Four coils of a motor's W phase work in parallel. This conductor joins them to the phase's supply lead. Heights are from the floor of its groove; angles are about the motor axis.

- Groove: in an insulating carrier, mean radius 48, 1.1 wide, 4.2 deep.
- Coil wires, 0.55 mm, cross radially at height 5.0, at 52°, 142°, 232° and 322°.
- Supply lead: conductor 1.5 mm thick, radial, at height 6.7 and 282.5°.
- Other bare conductors lie in grooves at radii 45.2 and 50.8. Keep 4 mm of creepage, so only the joints may rise above the groove.
- Current in the lead: 3.6 A rated, 6.7 A at stall, 36 A for one second.
- Wires are fused in place between two electrodes.
- Quantity: 12,000 a year.

A strip on edge fits the narrow groove, and its joints can be part of the same blank. I stamp it flat from copper 0.8 thick, with forks standing up from a band 2 high, then roll it to radius 48 and tin it.

The arc runs from 47° to 327°, 5° past the outermost coil wires; closing the circle would add copper and join nothing. The lead enters between the third and fourth coils, so no section carries more than three quarters of the current. That is 27 A at the peak, or 17 A/mm² for one second, 1.7 A/mm² at the rated current and 3.1 A/mm² at stall.

The coil forks are 6.7 high with slots 0.8 wide and 2 deep, which hold the wire clear above the groove's walls. The lead's fork is larger: 4 wide and 8.2 high, with a 1.5 slot. Both sides of each fork are open to the electrodes.

The part in build123d (millimetres):

```python
"""W ring. Z = 0 is the groove's floor. The strip is drawn from 0°, which lies at 47° about the motor axis."""

import math
from build123d import *

TEETH = 12
TOOTH_PITCH = 360 / TEETH
START_ANGLE = -8
FINISH_ANGLE = 1
BUS_T = 0.8
BUS_H = 2
BUS_TAIL = 5
BUS_R = {"U": 42.4, "V": 45.2, "W": 48, "Star": 50.8}
COIL_FORK, LEAD_FORK = (3.2, 6.7, 0.8, 2), (4, 8.2, 1.5, 2.25)  # tabs on the rings: width, height, slot's width, slot's depth
LEAD_FORK_ANGLES = {"U": 192.5, "V": 252.5, "W": 282.5}


def polar(radius, angle):
    return radius * math.cos(math.radians(angle)), radius * math.sin(math.radians(angle))


def outline(points, plane=Plane.XY):
    """A sketch through corners (x, y) or (x, y, radius)."""
    with BuildSketch(plane) as sketch:
        with BuildLine():
            Polyline([p[:2] for p in points], close=True)
        make_face()
        for radius in sorted({p[2] for p in points if len(p) > 2}):
            spots = [Vector(p[:2]) for p in points if p[2:] == (radius,)]
            fillet([v for v in sketch.vertices() if any((Vector(v) - s).length < 1e-4 for s in spots)], radius)
    return sketch.sketch


def section(points):
    """Half a section through the axis, as (radius, z), to be revolved."""
    return outline(points, Plane.XZ)


def ring_section(bore, diameter, z0, z1, edge=0):
    """Half the section of a ring, with its edges chamfered."""
    r0, r1 = bore / 2, diameter / 2
    if not edge:
        return section([(r0, z0), (r1, z0), (r1, z1), (r0, z1)])
    return section([(r0, z0 + edge), (r0 + edge, z0), (r1 - edge, z0), (r1, z0 + edge),
                    (r1, z1 - edge), (r1 - edge, z1), (r0 + edge, z1), (r0, z1 - edge)])


TOOTH_ANGLES = [k * TOOTH_PITCH for k in range(TEETH)]
COIL_ENDS = [(ring, tooth + angle) for k, tooth in enumerate(TOOTH_ANGLES) for ring, angle in (("UVW"[k % 3], START_ANGLE), ("Star", FINISH_ANGLE))]


def bus_layout(name):
    """The angle at which a bus ring starts, its arc, and its forked tabs as (angle from the start, sizes)."""
    forks = [(angle, COIL_FORK) for ring, angle in COIL_ENDS if ring == name]
    if name in LEAD_FORK_ANGLES:
        forks.append((LEAD_FORK_ANGLES[name], LEAD_FORK))
    start, end = min(forks)[0] - BUS_TAIL, max(forks)[0] + BUS_TAIL
    return start, end - start, [(angle - start, sizes) for angle, sizes in sorted(forks)]


name = "W"

r, (_, arc, forks) = BUS_R[name], bus_layout(name)
with BuildPart() as ring:
    revolve(ring_section(2 * r - BUS_T, 2 * r + BUS_T, 0, BUS_H), Axis.Z, arc)
    for angle, (width, height, slot, depth) in forks:
        span = math.degrees(width / r)
        revolve(ring_section(2 * r - BUS_T, 2 * r + BUS_T, 0, height).rotate(Axis.Z, angle - span / 2), Axis.Z, span)
        with Locations(Location((*polar(r, angle), height), angle)):
            Box(2 * BUS_T, slot, 2 * depth, mode=Mode.SUBTRACT)

result = ring.part
```
